- Lower deck of a small radio-controlled rover; everything else is fixed to it. Dry, dusty outdoor use.
- Datum: deck's middle, x forward, y left, in mm.
- M3 threads pass through it: front motor mounts at x 56.5 and 80.5, y ±48 and ±57; button mount at x ±12, y −60.5 and −52; rear clamps at x −46, y ±51.5 and ±65.5; pillars at (47.5, −60) and (−47.5, 58.5).
- Front mounts reach x 86.5 and y ±70; rear gearboxes end at y ±70.
- Clamps 1 mm thick hook under the rear edge at x −88. Each has a slot 4.2 wide at y ±58.5, by which the deck must stop it sliding sideways, up to 300 N.
- Four self-clinching standoffs, 4.2 shank: x −27 and 45, y 19 and 65.
- Battery strap, 16 x 1, passes through at x 0, y −45.5 and 11.5.
- Mass: 150 g at most.
- Five a year.

Everything here is a hole, a slot or an edge, so one flat laser-cut sheet does the job without tooling. In 2 mm 5052-H32 aluminium, 176 x 140 mm weighs about 132 g. The same sheet in steel would weigh 387 g.

The width puts the edges flush with the motor mounts and gearboxes at y ±70. The length puts the rear edge at x −88 for the hooks and covers the front mounts.

Eighteen 3.4 mm holes clear the M3 threads, and four of 4.2 mm take the standoffs. The two standoffs at y 65 sit 5 mm from the line of the deck's edge, about 1 mm nearer than their makers ask, and pressing them in could bulge a straight edge. So the edge runs out round each in an arc of 6 mm radius, to y 71. Two slots of 20 x 2 mm pass the strap with room to thread it.

At the rear edge, two tongues 4 mm wide and 3 mm long enter the clamps' slots with 0.1 mm play a side. A 300 N knock acts about 1.5 mm from the root. That is 450 N mm on a section of 2 x 4² / 6 = 5.3 mm³, or 84 MPa, well under this alloy's yield.

The model, in CadQuery:

```python
"""Bottom plate."""

import cadquery as cq

RIGHT, LEFT = -1, 1  # the two sides, as the sign of y
M3_CLEAR = 3.4
CLINCH_HOLE, CLINCH_EDGE = 4.2, 6  # for self-clinching standoffs: the hole, and the least distance from its middle to an edge
PLATE_L, PLATE_W, PLATE_T, PLATE_R = 176, 140, 2, 1
FRONT_X = 68.5  # the front axle, ahead of the body's middle
PILLAR_X, PILLAR_Y = 47.5, 60
FOOT_X = 12
BUTTON_FOOT_HOLES = [(x, y) for x in (-FOOT_X, FOOT_X) for y in (9.5, 18)]
MOTOR_FOOT_HOLES = [(x, y) for x in (-FOOT_X, FOOT_X) for y in (13, 22)]
REAR_D = 37
CLAMP_T, CLAMP_W, CLAMP_BEND = 1, 21, 1  # the rear clamps' thickness, width and inside bend radius
CLAMP_FOOT_L = 10
CLAMP_HOLE_PITCH = 14
TONGUE_W, TONGUE_L = 4, 3  # on the bottom plate's end: it keeps the hook from sliding sideways when the wheel is knocked
REAR_R = REAR_D / 2
REAR_X = REAR_R - PLATE_L / 2 - CLAMP_BEND
FACE_Y = PLATE_W / 2  # the rear gearboxes' faces
CLAMP_MIDDLE = CLAMP_BEND + CLAMP_W / 2  # behind the gearbox's face
CLAMP_HOLES = [(REAR_R + CLAMP_T + CLAMP_FOOT_L / 2, CLAMP_MIDDLE + side * CLAMP_HOLE_PITCH / 2) for side in (RIGHT, LEFT)]
TONGUE_Y = FACE_Y - CLAMP_MIDDLE
PILLAR_AT, COVER_SCREW_AT = (PILLAR_X, -PILLAR_Y), (-PILLAR_X, FACE_Y - CLAMP_MIDDLE)  # one pillar stands stud up, the other stud down
PACK_NEAR = -45
PACK_W = 56
PACK_Y = PACK_NEAR + PACK_W / 2
STRAP_T = 1
SLOT_L, SLOT_W = 20, 2
SLOTS = [(0, PACK_Y + side * (PACK_W + STRAP_T) / 2) for side in (RIGHT, LEFT)]
BOARD_X = 9
BOARD_Y = 42
BOARD_HOLES = [(x, y) for x in (-36, 36) for y in (-23, 23)]

MOTOR_BOLTS = [(FRONT_X + x, side * (PLATE_W / 2 - y)) for side in (RIGHT, LEFT) for x, y in MOTOR_FOOT_HOLES]
BUTTON_BOLTS = [(x, RIGHT * (PLATE_W / 2 - y)) for x, y in BUTTON_FOOT_HOLES]
CLAMP_BOLTS = [(REAR_X + x, side * (FACE_Y - y)) for side in (RIGHT, LEFT) for x, y in CLAMP_HOLES]
STANDOFFS = [(BOARD_X + x, BOARD_Y + y) for x, y in BOARD_HOLES]
FLOOR_HOLES = [*MOTOR_BOLTS, *BUTTON_BOLTS, *CLAMP_BOLTS, PILLAR_AT, COVER_SCREW_AT]

# the edge runs out round the two standoffs that are near it
standoff_edges = cq.Workplane("XY").pushPoints(STANDOFFS).circle(CLINCH_EDGE).extrude(PLATE_T)

# tongues for the clamps' hooks
tongues = (
    cq.Workplane("XY")
    .pushPoints([(-PLATE_L / 2, side * TONGUE_Y) for side in (RIGHT, LEFT)])
    .rect(2 * TONGUE_L, TONGUE_W)
    .extrude(PLATE_T)
    .edges("|Z")
    .fillet(PLATE_R)
)

plate = (
    cq.Workplane("XY")
    .box(PLATE_L, PLATE_W, PLATE_T, centered=(True, True, False))
    .edges("|Z")
    .fillet(PLATE_R)
    .union(standoff_edges)
    .union(tongues)
)

result = (
    plate.faces(">Z")
    .workplane(origin=(0, 0, PLATE_T))
    .pushPoints(FLOOR_HOLES)
    .hole(M3_CLEAR)
    .pushPoints(STANDOFFS)
    .hole(CLINCH_HOLE)
    .pushPoints(SLOTS)  # for the battery strap
    .slot2D(SLOT_L, SLOT_W)
    .cutThruAll()
)
```
